- Seals and cushions the glass of a liquid-filled gauge.
- Datum: the gauge's axis; z = 0 on the front face of the case's flange.
- Case: bore 99.4 mm, with a 1.6 mm radius leading into the flange.
- Glass: 102 mm across, from z = 5.4 to 9.4. It must touch no metal.
- Front ring: its lip presses at z = 10.4 and has a 93 mm opening; its band is 104.2 mm inside.
- A dial 87.5 mm across must stay uncovered.
- Sealing faces need 10 to 30% squeeze.
- Glycerin inside, oil spray outside; -20 to 60 °C; up to 1.5 bar for a moment.
- 60,000 a year.

Glass between two metal parts needs rubber behind it, round it and in front of it. One moulded nitrile channel does all three, and goes on by being stretched over the glass.

Squeeze sets the thicknesses. Behind the glass there are 5.4 mm, so the free rubber is 6.6 mm, squeezed by 18%. In front there is 1.0 mm for 1.3 mm of rubber, 23%. The rim is 1.1 mm thick and just fills the space between glass and band.

Behind the flange a skirt reaches 5.3 mm into the case. It is 100.6 mm across in the 99.4 mm bore, so it centres the glass and seals a second time; its end is tapered to enter. The bore is 92.6 mm at the front, 0.2 mm inside the ring's opening all round, which puts rubber behind the whole lip and leaves the dial clear.

CAD program (CadQuery, mm):

```python
"""Window gasket. Here z = 0 is the back of the case, 37.3 mm behind the front face of its flange."""

import cadquery as cq

CASE_R = 50.5
BAND_R = 52.7
OPENING_R = 46.5
LIP_Z = 48.3
WALL = 0.8
BEZEL_T = 0.6
FLANGE_BEND = 0.8
FLANGE_Z = 36.5
GLASS_D, GLASS_T, GLASS_Z, GASKET_EDGE = 102, 4, 42.7, 1.5
GASKET_Z, BACK_SQUEEZE, FRONT_SQUEEZE = 32, 0.6, 0.15  # on each face of the gasket's two legs

seat_r, seat_z = CASE_R - WALL + BACK_SQUEEZE, FLANGE_Z + WALL - BACK_SQUEEZE
front = LIP_Z - BEZEL_T + FRONT_SQUEEZE
bore, rim = OPENING_R - 0.2, BAND_R - BEZEL_T
bend = FLANGE_BEND + WALL - BACK_SQUEEZE

gasket = (
    cq.Workplane("XZ")
    .moveTo(bore + 1.2, GASKET_Z)
    .lineTo(seat_r - 0.8, GASKET_Z)
    .lineTo(seat_r, GASKET_Z + 1.5)
    .lineTo(seat_r, seat_z - bend)
    .tangentArcPoint((bend, bend))
    .lineTo(rim, seat_z)
    .lineTo(rim, front - GASKET_EDGE)
    .tangentArcPoint((-GASKET_EDGE, GASKET_EDGE))
    .lineTo(bore, front)
    .lineTo(bore, GLASS_Z)
    .close()
    .revolve(360, (0, 0, 0), (0, 1, 0))
)
glass = (
    cq.Workplane("XY", origin=(0, 0, GLASS_Z + BACK_SQUEEZE))
    .circle(GLASS_D / 2)
    .extrude(GLASS_T - BACK_SQUEEZE - FRONT_SQUEEZE)
)

result = gasket.cut(glass)
```
